- Carries a camera that looks straight down at floor codes, exactly on a robot's turning axis.
- Datum: the turning axis, and the top of the chassis plate.
- The plate has an opening that reaches 42 mm fore and aft of the axis. M4 threads lie at 58 mm each way; other units begin at 72 mm.
- Motors stand 26 mm to the left and right of the axis.
- Camera: 30 x 30 mm, 55 g. Its seat must lie 30 mm above the plate for the right field of view. The lens barrel, 14 mm across, points down; two M3 threads in its underside lie 12 mm from the axis.
- A lamp board, 66 x 44 mm, hangs below on two M3 standoffs, 27 mm fore and aft.
- Vibration from driving at 2 m/s.
- One per robot, 600 a year.

Sight to the floor has to stay open, so the bracket bridges the opening instead of covering it. One folded strip of 3 mm 5052 aluminium does this; a milled bridge would add cost without making a 55 g camera any steadier.

The strip is 30 mm wide, as the camera is, which leaves 11 mm to each motor. Its legs are 84 mm apart inside, flush with the opening's edges, and the 66 mm lamp board hangs between them with 9 mm free at each end.

The top face is 30 mm above the plate, at the height the lens asks for. A 15 mm hole passes the barrel. Clearance holes of 3.4 mm at 12 mm take the camera's screws from below. The holes at 27 mm are tapped M3 for the standoffs: 3 mm of metal gives six turns of thread, enough for a light board.

The feet end 69 mm from the axis, 3 mm short of the next unit, with 4.5 mm holes over the plate's threads.

The part in FreeCAD (millimetres):

```python
"""Camera bracket. It lies along y, and is fitted along the robot."""

import FreeCAD as App
import Part
from FreeCAD import Vector

CLEAR = {3: 3.4, 4: 4.5, 5: 5.5, 6: 6.6}
CAMERA_HAT, CAMERA_HAT_T = (30, 90, 30, 24), 3  # width, span, height, feet; it bridges the motors' well, with the camera on the turning axis
CAMERA_FOOT_X, CAMERA_SCREW, CAMERA_LENS_HOLE = 58, 12, 15
RING_LIGHT_X = 27


def drilled(shape, d, depth, y, top):
    return shape.cut(Part.makeCylinder(d / 2, depth, Vector(0, y, top - depth)))


def bent(shape, corners, radius):
    """Rounds the edges along x that pass through corners, given in y and z, on both sides."""
    edges = [e for e in shape.Edges
             if any(e.CenterOfMass.isEqual(Vector(0, s * y, z), 1e-4) for y, z in corners for s in (-1, 1))]
    return shape.makeFillet(radius, edges)


def hat(width, span, height, foot, t):
    """A hat section, t thick, from its outside span and height; inside radii are t."""
    y = span / 2
    side = [(y + foot, 0), (y - t, 0), (y - t, height - t)]
    top = [(y, height), (y, t), (y + foot, t)]
    outline = side + [(-y, z) for y, z in side[::-1] + top[::-1]] + top
    points = [Vector(-width / 2, y, z) for y, z in outline]
    strip = Part.Face(Part.makePolygon(points + points[:1])).extrude(Vector(width, 0, 0))
    strip = bent(strip, [(y, t), (y - t, height - t)], t)
    return bent(strip, [(y - t, 0), (y, height)], 2 * t)


bracket = hat(*CAMERA_HAT, CAMERA_HAT_T)
for s in (-1, 1):
    bracket = drilled(bracket, CLEAR[4], CAMERA_HAT_T, s * CAMERA_FOOT_X, CAMERA_HAT_T)
bracket = drilled(bracket, CAMERA_LENS_HOLE, CAMERA_HAT_T, 0, CAMERA_HAT[2])
for d, y in ((CLEAR[3], CAMERA_SCREW), (3, RING_LIGHT_X)):
    for s in (-1, 1):
        bracket = drilled(bracket, d, CAMERA_HAT_T, s * y, CAMERA_HAT[2])

result = bracket
Part.show(result)
```
